- A replaceable ring, clamped between a sprocket and a flat iron or steel plate, that transmits torque by dry friction and slips in an overload.
- Centred on a bushing of 104.8 mm outside diameter, which reaches only 2.2 mm into one of the two rings.
- The plates it runs against are 177.8 mm across; a chain passes outside them at about 190 mm.
- Clamp force up to 26.6 kN. With 23.1 kN, each ring must pass 500 N m at a friction coefficient of 0.3.
- Slips of 2 s at 60 rpm, in either direction. Each ring may lose about 1.25 mm before renewal.
- Dusty, kept free of oil.
- Two per limiter: 6,000 a year, plus spares.

500 N m from 23.1 kN at friction 0.3 needs a mean radius of 72.2 mm. A ring from 105.2 to 177.8 mm gives 72.3 mm and uses the full width of the plates. Its area of 16,100 mm² keeps the pressure to 1.65 MPa at the highest clamp force.

The material is a fibre-filled friction lining bound with phenolic resin. A weighed charge is hot pressed and cured, then faced on both sides so that the ring beds evenly. The rims have 1 degree of draft to leave the mould.

Thickness is 4.76 mm, so 3.5 mm remains after the allowed wear. The bore has 0.4 mm of play on the bushing: enough to drop on freely, and still well centred. With no holes or rivets, the whole face works and a worn ring simply lifts off.

The model, in OpenSCAD:

```openscad
// Friction facing.

$fn = 256;

IN = 25.4;

BODY_D = 7 * IN;
SPROCKET_BORE = 104.9;
PLAY = 0.1;
BUSH_D = SPROCKET_BORE - PLAY;
FACING_T = 3 / 16 * IN;
FACING_BORE = BUSH_D + 0.4;
FACING_DRAFT = 1;
stock = 0;

module facing() {
    height = FACING_T + 2 * stock;
    inset = height * tan(FACING_DRAFT);

    rotate_extrude()
        translate([0, -stock])
            polygon([
                [FACING_BORE / 2, 0],
                [BODY_D / 2, 0],
                [BODY_D / 2 - inset, height],
                [FACING_BORE / 2 + inset, height]
            ]);
}

facing();
```
